The swinging arm of a sweeper's side brush is a tube 40 wide with a 22 cross hole at its pivot. The part wanted here sits in that hole and holds two flanged plastic bushes, 14 outside and reaching 11 in, which turn on a 12 mm pin. The bushes' flanges are 1 thick and run between two steel cheeks 72 apart. If the brush catches a kerb, 200 N can push sideways on its bristles, 285 along the arm from the pivot and up to 219 below it. Dust and water are always present. With two arms on each of 200 robots, 400 are needed a year.

The sideways knock sets the length. At the bristles' tips its lever is 359, from 285 along the arm and 219 down, so it twists the arm with 72 N m, and the further apart the bushes stand, the less each must carry. At 69 long, the boss and its two flanges fill 71 of the 72 between the cheeks, leaving 1 of play. The bushes' middles are then 58 apart and take about 1240 N each, some 9 MPa on the plastic.

The boss is a plain sleeve turned from S235, which welds well to the arm. Its outside is 21.8, so it slides into the 22 hole, and it stands out 14.5 at each side of the tube for a weld all round. The 14 bore runs straight through and seats both bushes in line. The weld draws it in a little, so it must be reamed through to 14 H7 once the boss is welded into the arm. Chamfers of 0.5 lead them in, and the 3.9 wall keeps the bore stiff.

The part in CadQuery (millimetres):

```python
"""Arm boss."""

import cadquery as cq

COLUMN_W = 80
COLUMN_T = 4
BOSS_D, BOSS_L = 22, COLUMN_W - 2 * COLUMN_T - 3
outer = BOSS_D - 0.2
bore = 14
length = BOSS_L
chamfer = 0.5

result = (
    cq.Workplane("XY")
    .circle(outer / 2)
    .circle(bore / 2)
    .extrude(length)
    .edges("%CIRCLE")
    .chamfer(chamfer)
)
```
